This is the left half of a small drone's tilting camera housing. 200,000 a year.

Datum: z along the tilt axis from the housing's middle plane, x forward, y down.

- Bearing: 2.4 mm bore, open upward, z = 10.2 to 11.1.
- Drive link: 1.15 mm thick, 1.8 mm hole at x 2.95, y 5.79; it lies at z = 8.85 to 10.0 and pushes with up to 7 N.
- Right half: meets at z = 0, with 1.6 mm pegs 2.2 mm long at x 3.2, y ±7.4. Never reopened.
- Lens bezel: seats at x = 6; its 9 mm spigot reaches back to x = 4.6.
- Camera: 8 x 8 mm, x = 2.0 to 4.6. Its 5.4 mm wide flex lead runs to a fixed window straight behind the axis.
- Tilt: 36° up to 90° down.
- Room behind the axis: 10.4 mm, to a flat upright wall.

The housing has to turn in front of a wall 10.4 mm behind its axis and stay clear of the link, so it is a half drum of 10 mm radius that ends at z = 8.7, 0.15 mm short of the link. Its front corners reach 10.7 mm from the axis, but even when it looks straight down they come no more than 10 mm behind it.

I mould it in ABS, which glues well, with 1.1 mm walls. It parts on its rim at z = 0, so cavity, peg holes and notches all come off one core. The peg holes are 0.2 to 0.3 mm wider than the pegs, which leaves room for glue.

A 2.2 mm journal runs in the bearing with 0.2 mm play. The link's pin is 1.6 mm: 7 N acting 0.73 mm from its root gives 5.1 N mm / 0.40 mm³ = 13 MPa.

As the housing tilts, the lead wanders from 90° below the housing's back to 36° above it. The slot therefore runs from 92° below to 50° above, and this half has 3 mm of its width. Two ribs keep the camera square with 0.15 mm at each side.

The model, in build123d:

```python
"""Pod left."""

import math
from build123d import *

DRAFT = 1.0  # degrees, on walls
RIB_DRAFT = 0.6  # degrees, on ribs and bosses and in bores
PLAY = 0.1  # between moulded pieces that lie against each other
LIFT = 0.3  # where the tolerances of three or more pieces add up
SEAM_W = 0.4
SEAM_DEEP = 0.2
PEG_D = 1.6
GLUE_GAP = 0.15
TILT_UP, TILT_RANGE = 36, 126  # how far up it can look, and its whole range from there until it looks straight down
POD_R, POD_HALF, POD_FACE, POD_EDGE, POD_WALL = 10, 8.7, 6, 1.6, 1.1
TRUNNION_D = 3
JOURNAL_D = 2.2
JOURNAL_END = 11.3
POD_SEAM = -1.4  # a seam line runs across the top of the drum, this far from the pivot
POD_PEGS = [(3.2, -7.4), (3.2, 7.4)]
FLEX_W, FLEX_ARC = 5.4, (88, 230)  # the flex lead's way out of the pod
SPIGOT_R = 4.5
CAMERA_W = 8
CAMERA_T = 2.6
CAMERA_AT = 4.6  # from the pivot to the foot of the lens barrel
CRANK_R, PIN_D, LINK_X, LINK_T = 6.5, 1.6, 8.85, 1.15
CRADLE_X = 10.3


def slant(height, angle=DRAFT):
    return abs(height) * math.tan(math.radians(angle))


def polar(radius, angle):
    return radius * math.cos(math.radians(angle)), radius * math.sin(math.radians(angle))


def post(at, d, tip, root, draft=RIB_DRAFT):
    """A drafted boss or core pin along z, d across at its tip."""
    plane = Plane((at[0], at[1], root), z_dir=(0, 0, 1 if tip > root else -1))
    return Solid.make_cone(d / 2 + slant(tip - root, draft), d / 2, abs(tip - root), plane)


def rib(xs, ys, tip, root, draft=RIB_DRAFT):
    """A drafted rib or pocket along z, over xs and ys at its tip."""
    (x0, x1), (y0, y1) = sorted(xs), sorted(ys)
    ring = lambda z, g: Wire.make_polygon([(x0 - g, y0 - g, z), (x1 + g, y0 - g, z), (x1 + g, y1 + g, z), (x0 - g, y1 + g, z)])
    return Solid.make_loft([ring(root, slant(tip - root, draft)), ring(tip, 0)], ruled=True)


def turned(points):
    """A ring or a round piece about z from its (radius, z) corners."""
    return Solid.revolve(Face(Wire.make_polygon([(r, 0, z) for r, z in points])), 360, Axis.Z)


def pod_body(inset=0.0):
    """The left half of the pod's drum, or the room in it."""
    r, face = POD_R - inset, POD_FACE - inset
    with BuildPart() as body:
        with BuildSketch():
            with BuildLine():
                ThreePointArc((0, r), (-r, 0), (0, -r))
                Polyline((0, -r), (face, -r), (face, r), (0, r))
            make_face()
            fillet(vertices().group_by(Axis.X)[-1], 2.6 - inset)
        extrude(amount=POD_HALF - inset, taper=DRAFT)
        chamfer(body.faces().sort_by(Axis.Z)[-1].edges(), POD_EDGE - 0.6 * inset)
    return body.part


CRANK_MID = 90 + TILT_UP - TILT_RANGE / 2  # the crank pin hangs straight down in the middle of the range


def pod_half(trunnion):
    with BuildPart() as room:
        add(pod_body(POD_WALL))
        add([rib((x - 1.7, POD_FACE), (y - math.copysign(1.7, y), math.copysign(POD_R, y)), 0, POD_HALF) for x, y in POD_PEGS], mode=Mode.SUBTRACT)  # bosses for the pegs
        for side in (1, -1):  # ribs beside the camera keep it square
            add(rib((CAMERA_AT - CAMERA_T, POD_FACE), (side * (CAMERA_W / 2 + 0.15), side * 6.5), 2, POD_HALF), mode=Mode.SUBTRACT)
    with BuildPart() as half:
        add(pod_body())
        add(room.part, mode=Mode.SUBTRACT)
        add(rib((POD_SEAM - SEAM_W / 4, POD_SEAM + SEAM_W / 4), (-math.sqrt((POD_R - SEAM_DEEP) ** 2 - POD_SEAM ** 2), -POD_R - 1), -PLAY, POD_HALF, DRAFT), mode=Mode.SUBTRACT)
        with BuildSketch(Plane.YZ.offset(POD_FACE - POD_WALL - 0.2)):
            Circle(SPIGOT_R + 0.05)
        extrude(amount=2, mode=Mode.SUBTRACT)
        with BuildSketch():
            Polygon((0, 0), *[polar(15, FLEX_ARC[0] + (FLEX_ARC[1] - FLEX_ARC[0]) * k / 3) for k in range(4)], align=None)
        extrude(amount=FLEX_W / 2 + LIFT, mode=Mode.SUBTRACT)
        shoulder = CRADLE_X - 0.25
        add(turned([(0, POD_HALF), (trunnion / 2, POD_HALF), (trunnion / 2, shoulder), (JOURNAL_D / 2, shoulder), (JOURNAL_D / 2, JOURNAL_END - 0.2), (JOURNAL_D / 2 - 0.2, JOURNAL_END), (0, JOURNAL_END)]))
    return half.part


def pin(d, foot, top):
    """A peg with a lead-in."""
    lead = math.copysign(0.25, top - foot)
    return turned([(0, foot), (d / 2, foot), (d / 2, top - lead), (d / 2 - 0.25, top), (0, top)])


with BuildPart() as half:
    add(pod_half(TRUNNION_D))
    with Locations(polar(CRANK_R, CRANK_MID)):
        add(pin(PIN_D, POD_HALF, LINK_X + LINK_T - 0.05))
    with Locations(*POD_PEGS):
        add(post((0, 0), PEG_D + GLUE_GAP, 5.5, -1), mode=Mode.SUBTRACT)

result = half.part
```
